The lower leg of a height-adjustable forearm crutch, for the wearer of a walking exoskeleton.

- Datum: the floor, z up along the crutch.
- Rubber tip: a socket made for 22 mm tube. The tube stands on its floor at z = 30 and is gripped up to z = 76.
- Upper tube: bore 22.2 mm, lower end at z = 450 when the grip is 955 mm above the floor. It has pairs of 5.1 mm holes every 25 mm.
- A bought double-ended spring button, 5 mm across, sits inside this part and locks the two tubes. At that same setting it stands at z = 570.
- Load: 1,000 N between floor and grip, when the wearer's whole weight comes on one side. The hand presses 75 mm off the tube's axis.
- As light as the load allows.
- 200 a year.

Tip and upper tube both call for 22 mm outside, so only wall, length and alloy are open. I take standard 6061-T6 tube with a 1.2 mm wall, saw it to 570 mm, ream one cross hole and anodise it.

At the button, 5 mm across, 1,000 N on two walls of 1.2 mm gives 83 MPa. The off-centre grip adds 1,000 × 75 × 450 / 955 = 35 N m where the upper tube begins, about 105 MPa with the axial load. That is with the crutch still straight. As a column over the full 955 mm, a tube of this section buckles at π² × 69,000 × 4,255 / 955² = 3.2 kN, three times the load. Short of that, the load still bows it: at z = 450 the load's line then passes 75 × sin 0.83 / sin 1.76 = 56 mm from the axis instead of 35, which makes 56 N m and about 160 MPa with the axial load. 6061-T6 yields at 240 MPa or more, so the tube holds, at the button too.

The hole is 30 mm below the upper end, which leaves room inside for the button's spring. It is 5.1 mm, measured after anodising, like those in the upper tube. A 5.0 mm hole is no wider than the button, and anodising narrows it further, so the button could stick and leave the tubes unlocked. At the setting given, the tube reaches z = 600 and overlaps the upper one by 150 mm, so the joint stays stiff when the crutch is leaned on.

The model, in build123d:

```python
"""Crutch lower tube."""

import math
from build123d import *

DOWEL = 5
CRUTCH_LOWER = 22
LOWER_WALL = 1.2
CRUTCH_LEG = (30, 600)
CRUTCH_PIN = 570
CUT = Mode.SUBTRACT


def polar(radius, angle):
    return radius * math.cos(math.radians(angle)), radius * math.sin(math.radians(angle))


def facing(point, way, x_dir=None):
    """A place at the point, with its z axis along the way."""
    return Plane(origin=point, z_dir=way, x_dir=x_dir).location


def radial(radius, angle, z):
    return facing((*polar(radius, angle), z), (*polar(1, angle), 0))


def disc(d, z0, z1, mode=Mode.ADD):
    with Locations((0, 0, (z0 + z1) / 2)):
        Cylinder(d / 2, abs(z1 - z0), mode=mode)


def holes(places, d, depth, mouth=0):
    """Holes down from the places; mouth is the width of a 45 degree lead-in or countersink."""
    with Locations(*places):
        disc(d, -depth, 0, CUT)
        if mouth:
            with Locations((0, 0, -mouth / 2)):
                Cone(d / 2, d / 2 + mouth, mouth, mode=CUT)


with BuildPart() as part:
    disc(CRUTCH_LOWER, *CRUTCH_LEG)
    disc(CRUTCH_LOWER - 2 * LOWER_WALL, *CRUTCH_LEG, CUT)
    holes([radial(CRUTCH_LOWER, 90, CRUTCH_PIN)], DOWEL + 0.1, 2 * CRUTCH_LOWER)  # after anodising; the button slides in it

result = part.part
```
